- Hinge pin for a small lifter that raises and lowers the built-in test weight of a balance.
- Datum: middle of the pin's length, x along its axis, in mm.
- Fixed frame: two stainless uprights, 1.5 thick, outer faces at x = ±37.5.
- Lifter: two stainless cheeks, 1.5 thick, outer faces at x = ±35.6. It swings 11 degrees, a few times a day.
- Holes in all four are cut 0.2 larger than the pin.
- Fixed columns stand beside the pin, their nearest edge 2.8 from its axis.
- The cover's inner faces are at x = ±43.
- Load: the cam's drag on the lifter, about 3 N across the pin, shared by both cheeks.
- The pin must stay in place when the balance is carried or laid on its side, and come out for service.
- Dry and indoors, never oiled. Make 4,000 a year.

Strength does not settle this pin: each cheek passes on 1.5 N about 2 mm from its upright. Wear and assembly do. Brass runs dry against stainless steel without galling, and C360 turns quickly from bright rod.

I take 4 mm rod, whose outside needs no turning. It leaves 0.8 mm to the columns and suits a standard 3.2 mm retaining clip.

Each end has a groove 3.2 mm in diameter and 0.65 mm wide for a 0.6 mm clip. The grooves start at x = ±37.8, so the clips sit just outside the uprights with 0.3 mm of end play on each side. The pin then cannot wander in any position, yet slides out when one clip is pulled.

Another 1.5 mm of full diameter lies beyond each groove to back the clip. That makes the pin 79.9 mm long and leaves 3 mm to the cover at each end. Both ends are alike, so it can go in either way.

CAD program (CadQuery, mm):

```python
"""Lifter pin. Its axis, x in the brief, is Z here; the origin is the middle of its length."""

import cadquery as cq

STAND_X = 37.5
PIN_D = 4
CLIP_D, CLIP_W, CLIP_X, PIN_END = 3.2, 0.65, STAND_X + 0.3, 1.5
PIN_X = CLIP_X + CLIP_W + PIN_END

r, groove = PIN_D / 2, CLIP_D / 2
end = [(r, CLIP_X), (groove, CLIP_X), (groove, CLIP_X + CLIP_W), (r, CLIP_X + CLIP_W), (r, PIN_X), (0, PIN_X)]

result = (
    cq.Workplane("XZ")
    .polyline([(a, -z) for a, z in end[::-1]] + end)
    .close()
    .revolve(360, (0, 0), (0, 1))
)
```
